A cyan light line rises along the right side of a robot's body, and its cover has to spread the light and stand knocks from luggage; 2,400 are needed a year. Seen from the side and measured from the floor under the drive axle, the line's middle curves from 95 mm ahead and 307 mm up to 152 mm behind and 649 mm up, following the bulge of the body. The cover is bonded into a groove 17 mm wide and 2.65 mm deep, over a 14 mm channel in which a 10 mm LED strip shines outward from 1.6 mm below the groove's floor.

Knocks rule out brittle acrylic, so the cover is moulded in tinted PC of a light-diffusing grade; a tint alone would not spread the light. It curves in two directions, which a cut strip would not follow without stress.

It is 16 mm wide and leaves 0.5 mm all round in the groove. That gap takes the stub of the gate, so the stub needs no careful trimming. The cover spans the 14 mm channel and rests on 1 mm of ledge at each side, where the adhesive lies 0.15 mm thick.

At 3 mm thick it stands about 0.5 mm proud of the band, so the light also shows from a shallow angle. The flanks widen outward by 0.55 degrees each as draft, and the ends are round like those of the groove.

The part in build123d (millimetres):

```python
"""Right diffuser."""

from functools import cache
from math import hypot, radians, tan
from build123d import *

SIDES = (-1, 1)  # left, right
SEAM = 0.5
BODY_ROWS = (
    (200, 244, 252, 256, -10, 0.65, 0.85, 0),
    (310, 241, 250, 253, -13, 0.655, 0.85, 0),
    (405, 237, 248, 250, -19, 0.665, 0.85, 0),
    (490, 233, 241, 246, -27, 0.67, 0.855, 0),
    (565, 227, 224, 241, -34, 0.685, 0.86, 0),
    (630, 220, 200, 234, -40, 0.725, 0.875, 0.01),
    (690, 212, 177, 227, -45, 0.765, 0.89, 0.03),
    (745, 203, 156, 219, -50, 0.8, 0.91, 0.055),
    (790, 195, 141, 212, -54, 0.82, 0.93, 0.08),
    (825, 188, 132, 208, -56, 0.83, 0.94, 0.1),
    (850, 182, 127, 204, -57, 0.83, 0.94, 0.115),
    (868, 177, 123, 198, -57, 0.83, 0.93, 0.122),
    (882, 169, 118, 192, -57, 0.835, 0.91, 0.125),
    (892, 159, 111, 186, -57, 0.85, 0.89, 0.125),
    (899, 147, 104, 180, -57, 0.87, 0.87, 0.125),
    (903, 136, 98, 173, -57, 0.89, 0.86, 0.125),
    (905, 125, 92, 165, -57, 0.91, 0.85, 0.125),
)
LIGHT_PATH = ((95, 307), (67, 370), (34, 433), (-11, 501), (-64, 566), (-106, 608), (-152, 649))
LIGHT_WIDTH = 16
BAND_INSET, BAND_WALL = 8.8, 2.5
LUG_DRAFT = 0.55


def level(z, half, front, back, widest, full_front, full_back, fall):
    """One section: four fair quarters. A fullness of 0.55 is an ellipse, 1 nearly a square."""
    edges = []
    for side, end, full, way in ((1, front, full_front, 1), (-1, front, full_front, -1), (-1, -back, full_back, 1), (1, -back, full_back, -1)):
        poles = ((half, widest), (half, widest + full * (end - widest)), (full * half, end), (0, end))
        edges.append(Edge.make_bezier(*[(side * x, y, z - fall * y) for x, y in poles[::way]]))
    return Wire(edges)


@cache
def skin(rows, inset=0.0):
    """The solid through the rows, or the one that lies inset inside it."""
    sizes = []
    for k, (z, half, front, back, widest, full_front, full_back, fall) in enumerate(rows):
        a, b = rows[max(k - 1, 0)], rows[min(k + 1, len(rows) - 1)]
        leans = [(a[i] - b[i]) / (b[0] - a[0] + way * (b[7] * b[i] - a[7] * a[i])) for i, way in ((1, 0), (2, -1), (3, 1))]
        if k == len(rows) - 1 and fall:
            drop, steps = inset, [inset / 8] * 3
        else:
            drop = inset * leans[0] / hypot(1, leans[0]) if 0 < k < len(rows) - 1 else (inset if k == 0 else -inset) / 2
            steps = [inset * hypot(1, lean) - drop * lean for lean in leans]
        eased = [full + (full - 0.55) * steps[0] / half for full in (full_front, full_back)]
        sizes.append((z - drop, half - steps[0], front - steps[1], back - steps[2], widest, *eased, fall))
    between = lambda t: [a + t * (b - a) + t * (t - 1) * (a - 2 * b + c) / 2 for a, b, c in zip(*sizes[:3])]
    return Solid.make_loft([level(*row) for row in (sizes[0], between(0.3), between(0.65), sizes[1], between(1.5), *sizes[2:])] if len(rows) > 5 else [level(*row) for row in sizes])


def body(inset=0.0):
    return skin(BODY_ROWS, inset)


def light_way(width, draft=LUG_DRAFT):
    """The light's outline drawn out sideways; it has that width at the band, and widens outward."""
    path, wires = Edge.make_spline([Vector(p) for p in LIGHT_PATH]), []
    for x in (-70, 70):
        half = width / 2 + x * tan(radians(draft))
        with BuildSketch(Plane.YZ.offset(210 + x)) as outline:
            banks = [[path @ (k / 8) + (path % (k / 8)).cross(Vector(0, 0, s * half)) for k in range(9)] for s in SIDES]
            with BuildLine():
                for bank in banks:
                    Spline(bank, tangents=(path % 0, path % 1))
                for k, way in ((0, -1), (-1, 1)):
                    ThreePointArc(banks[0][k], path @ -k + path % -k * way * half, banks[1][k])
            make_face()
        wires.append(outline.sketch.face().outer_wire())
    return Solid.make_loft(wires, True)


@cache
def make_right_diffuser():
    with BuildPart() as diffuser:
        add(body(BAND_INSET - SEAM))
        add(light_way(LIGHT_WIDTH), mode=Mode.INTERSECT)
        add(body(BAND_INSET + BAND_WALL), mode=Mode.SUBTRACT)
    return diffuser.part


result = make_right_diffuser()
```
